- Connects a piston rod to a guided tray, so that the rod drives the tray but carries no side load.
- Datum: the rear face of the tray's socket, on the thrust line.
- Socket: its end wall is 11 thick, with a 15 mm hole.
- Rod: 16 mm, with an M10 thread 16 deep. Its end face lies 4 behind the datum.
- In front of the wall: an M10 × 30 screw with a washer 20 across and 2 thick.
- Required freedom with the screw tight: 0.75 to each side, 0.3 lengthwise.
- The socket enters a 32 mm hole in the frame.
- Load: 1,960 N push, 1,762 N pull; greased sliding of under 1 mm.
- 20 a year, dry air.

The screw must clamp something solid while the tray stays loose. A flanged sleeve does this: the screw presses it between washer and piston rod, and the socket's wall sits around it without being gripped.

The shank is 11.3 long for the 11 wall and 13.5 across for the 15 hole, which gives both clearances. The collar is 4 thick, to fill the space up to the rod, and 19 across. It pushes on 107 mm², so 1,960 N makes 18 MPa, low enough for a greased face that shifts slightly.

The bore is 10.2 for the M10 screw, which enters the rod by 12.7. At 15 N·m the screw clamps with about 7.5 kN, well above the pull, and the shank's 61 mm² has 122 MPa. C45 carries that with room to spare. The sleeve is turned from bar, tumbled and zinc plated.

CAD program (OpenSCAD, mm):

```openscad
// Coupling sleeve. The rod screw clamps it to the piston rod, and not to the tray. The collar's greased face, on z = 0, pushes the centre socket.

$fn = 96;

LEAD_IN = 0.5; // chamfers at the collar's rear rim and the shank's end
SMALL_LEAD_IN = 0.3;
NOSE_D = 19;
NOSE = 4;
COUPLING_D = 13.5; // the sleeve's shank, and the wall of the centre socket that it passes
COUPLING_BORE = 10.2;
COUPLING_WALL = 11;
COUPLING_END_PLAY = 0.3;
COUPLING_SHANK = COUPLING_WALL + COUPLING_END_PLAY;

module coupling() {
    rotate_extrude()
        polygon([
            [COUPLING_BORE / 2, -COUPLING_SHANK],
            [COUPLING_D / 2 - SMALL_LEAD_IN, -COUPLING_SHANK],
            [COUPLING_D / 2, -COUPLING_SHANK + SMALL_LEAD_IN],
            [COUPLING_D / 2, 0],
            [NOSE_D / 2, 0],
            [NOSE_D / 2, NOSE - LEAD_IN],
            [NOSE_D / 2 - LEAD_IN, NOSE],
            [COUPLING_BORE / 2, NOSE]
        ]);
}

coupling();
```
